- Takes charging current, 2 A at 21 V, from a dock pin as a robot mower drives in; one for each pole.
- Datum: the fixing screw's axis, at the plastic floor it stands on. The nose is ahead.
- Floor: level, then falling 0.6° forward from 5 mm ahead. It ends 25 mm ahead.
- Fixing: an M3 screw into a brass insert, which also clamps the lead's ring terminal. Two ribs, 12.3 mm apart, stand beside the screw.
- Dock pin: 10 mm wide, 4 high, sprung. It comes in from the front with its underside 6 mm above the floor, can rise 3 mm, stops 10 mm ahead of the screw, and presses with 3 N.
- Rain, grass juice, several dockings a day.
- 40,000 yearly.

The pin brings its own spring, so the contact should be stiff and give the pin a ramp. I bend a strip of phosphor bronze, 12 × 0.46 mm, into a bow. A progressive die pierces, cuts and bends it. Nickel plating, 5 µm, keeps the wiping face clean.

From the screw the strip runs flat, rises at 40°, turns over and comes down at 40° to rest on the floor. The crest lies 14 mm ahead of the screw and 7.7 mm up, so the pin climbs the front slope and lifts 1.7 of its 3 mm. It wipes the surface at each docking.

Because the free end stands on the floor, the bow acts as a short bridge and not as a lever. Under 3 N over a span of 19 mm, bending is 14 N mm on 0.42 mm³, about 34 MPa.

The ribs hold the strip's edges, so one 3.2 mm screw hole is enough.

The part in build123d (millimetres):

```python
"""Charging contact. x runs ahead from the strip's rear end, so the screw's axis lies at x = 4.5; z = 0 is the floor under the screw."""

from math import cos, radians, sin, tan
from build123d import *

CONTACT_T, CONTACT_W = 0.46, 12
PIN_DRAFT = 0.55
CUT = Mode.SUBTRACT


def slope(angle):
    return tan(radians(angle))


def polar(r, angle):
    return r * cos(radians(angle)), r * sin(radians(angle))


def pin(x, y, d, z0, z1, draft=PIN_DRAFT):
    """A round boss or core pin, d across at z0 and narrowing toward z1."""
    height = abs(z1 - z0)
    at = Plane((x, y, z0), x_dir=(1, 0, 0), z_dir=(0, 0, z1 - z0))
    return Solid.make_cone(d / 2, d / 2 - height * slope(draft), height, at) if draft else Solid.make_cylinder(d / 2, height, at)


def holes(points, d, z0, z1, draft=0.0):
    add([pin(x, y, d, z0, z1, draft) for x, y in points], mode=CUT)


def across(face, y0, y1):
    """An (x, z) outline, extruded from y0 to y1."""
    return Solid.extrude(Plane.XZ.offset(-y0) * face, (0, y1 - y0, 0))


def strip(lengths, bends, t, width, radius):
    """A bent strip that starts at the origin along +x, underside on z = 0; a positive bend turns up."""
    low, high, at, way = [], [], Vector(0, 0), 0
    for length, bend in zip(lengths, [*bends, 0]):
        along, up = Vector(polar(1, way)), Vector(polar(1, way + 90))
        low.append(Edge.make_line(at, at + along * length))
        high.append(Edge.make_line(at + up * t, at + along * length + up * t))
        at += along * length
        if bend:
            centre = at + up * (radius + t if bend > 0 else -radius)
            swing = lambda point, part: centre + (point - centre).rotate(Axis.Z, bend * part)
            low.append(Edge.make_three_point_arc(at, swing(at, 0.5), swing(at, 1)))
            high.append(Edge.make_three_point_arc(at + up * t, swing(at + up * t, 0.5), swing(at + up * t, 1)))
            at, way = swing(at, 1), way + bend
    return across(Face(Wire([*low, Edge.make_line(low[-1] @ 1, high[-1] @ 1), *high, Edge.make_line(high[0] @ 0, low[0] @ 0)])), -width / 2, width / 2)


CONTACT_STRIP, CONTACT_HOLE = ([8.5, 10, 11], [40, -80], CONTACT_T, CONTACT_W, 1.5), 4.5

with BuildPart() as contact:
    add(strip(*CONTACT_STRIP))
    holes([(CONTACT_HOLE, 0)], 3.2, -1, 1)

result = contact.part
```
